One of two posts that hold a robot's cross beam, and the way down for the bridge's cables. Datum: lower front corner of the inner face; distances rearward, then up.

- Base frame: M8 threads at 20 and 80, heights 23 and 81; projecting 5 mm dowels at 50, same heights.
- Beam end: M6 threads at 51.5 and 66.5, heights 344 and 422; projecting 5 mm dowels at 59, same heights.
- Travel buffer with M6 stud at 10.5, 345.
- Cable entries in the inner face: 18 mm at 85, 341; 10 mm at 83, 425 and at 59, 409.5. Exit 25 mm at 50, 51.
- The top, 454 mm up, takes a closing plate with two M4 screws.
- Worst load: the carriage hits the buffer with 410 N outward; the beam passes half to the other post.
- No screw heads or cables visible outside.
- Yearly quantity: 200.

Cables have to run inside, so the post is a hollow 6063-T6 extrusion, 28 x 100 mm, sawn, drilled in a jig and powder coated. A web splits it into two cells.

The inner wall is 6 mm because frame and beam are bolted to it and the buffer's stud threads into it. The outer one is a 3 mm skin. Screws go in from outside through 14 and 11 mm holes in the skin, seat on the inner wall and are hidden by rubber plugs.

At the upper M8 screws, 205 N with a 264 mm lever gives 54 N m. With the holes taken out of the section, that is about 10 MPa.

Dowel holes are reamed to 5.03 mm, to slide over the dowels of frame and beam. They and the M6 and M4 threads are plugged during powder coating, as a coat of some 0.06 mm a side would close that fit and jam the threads. Two screw ports run the length of the profile, so the closing plate's M4 threads need only tapping at the top.

The part in CadQuery (millimetres):

```python
"""Right post. The brief's datum is the point (0, 200, 27); x runs outward, y rearward, z up."""

import cadquery as cq

THREAD = {4: (0.7, 3.3, 4.5, 8), 6: (1, 5, 6.6, 11), 8: (1.25, 6.8, 9, 14)}
DOWEL = 5
SLIP = DOWEL + 0.03
BOTTOM = 27
REAR = 300  # y of the base's rear face
LOOM_HOLE = (250, 78, 25)
BUFFER_M = 6
POST_W, POST_Y, POST_TOP, POST_WALL, POST_SKIN = 28, (200, REAR), 481, 6, 3
POST_BOLTS = [(y, z) for y in (220, 280) for z in (50, 108)]
POST_DOWELS = [(250, z) for z in (50, 108)]
POST_PORTS = [(POST_W / 2 + 1.5, y) for y in (POST_Y[0] + 7, POST_Y[1] - 7)]
BEAM_Y = (244, 274)
BEAM_PORTS = [(y, z) for y in (251.5, 266.5) for z in (371, 449)]
BEAM_DOWELS = [(sum(BEAM_Y) / 2, z) for z in (371, 449)]
X_BUFFER = (210.5, 372)

TOP_PLANE = cq.Workplane("XY", origin=(0, 0, POST_TOP))
OUTER_PLANE = cq.Workplane("YZ", origin=(POST_W, 0, 0))
WALL_PLANE = cq.Workplane("YZ", origin=(POST_WALL, 0, 0))
INNER_FACE = cq.Workplane("ZY")  # local coordinates are (z, y)


def post_section():
    """Two cells and two screw ports; x = 0 is the inner face."""
    a, b, (port_x, _), (front, rear) = POST_WALL, POST_W - POST_SKIN, POST_PORTS[0], POST_Y

    def cell(web, end, way):
        wall, boss = end + way * POST_SKIN, end + way * 11
        return (
            cq.Workplane("XY", origin=(0, 0, BOTTOM))
            .polyline([
                (a, web), (b, web), (b, wall), (port_x + 4, wall),
                (port_x + 4, boss), (port_x - 4, boss), (port_x - 4, wall), (a, wall),
            ])
            .close()
            .extrude(POST_TOP - BOTTOM)
            .edges("|Z")
            .filter(lambda e: abs(e.Center().y - boss) < 0.01)
            .fillet(3)
            .edges("|Z")
            .filter(lambda e: min(abs(e.Center().y - web), abs(e.Center().y - wall)) < 0.01)
            .fillet(1)
        )

    return (
        cq.Workplane("XY", origin=(0, front, BOTTOM))
        .box(POST_W, rear - front, POST_TOP - BOTTOM, centered=False)
        .edges("|Z").fillet(1)
        .cut(cell(228, front, 1))
        .cut(cell(231, rear, -1))
        .copyWorkplane(TOP_PLANE)
        .pushPoints(POST_PORTS)
        .hole(THREAD[4][1])
    )


POST_LOOM, POST_MOTOR_HOLE, POST_SWITCH_HOLE = (285, 368, 18), (283, 452, 10), (259, 436.5, 10)  # y, z, diameter

part = post_section()

for points, m in [(POST_BOLTS, 8), (BEAM_PORTS, 6)]:
    part = part.copyWorkplane(OUTER_PLANE).pushPoints(points).hole(THREAD[m][3], POST_SKIN)
    part = part.copyWorkplane(WALL_PLANE).pushPoints(points).hole(THREAD[m][2], POST_WALL)

part = (
    part.copyWorkplane(INNER_FACE)
    .pushPoints([(z, y) for y, z in POST_DOWELS + BEAM_DOWELS])
    .cskHole(SLIP, SLIP + 0.8, 90, POST_WALL)
)
part = part.copyWorkplane(WALL_PLANE).pushPoints([X_BUFFER]).hole(BUFFER_M, POST_WALL)
part = part.copyWorkplane(TOP_PLANE).pushPoints(POST_PORTS).hole(4, 10)

for y, z, d in (LOOM_HOLE, POST_LOOM, POST_MOTOR_HOLE, POST_SWITCH_HOLE):
    part = part.copyWorkplane(WALL_PLANE).pushPoints([(y, z)]).hole(d, POST_WALL)

result = part
```
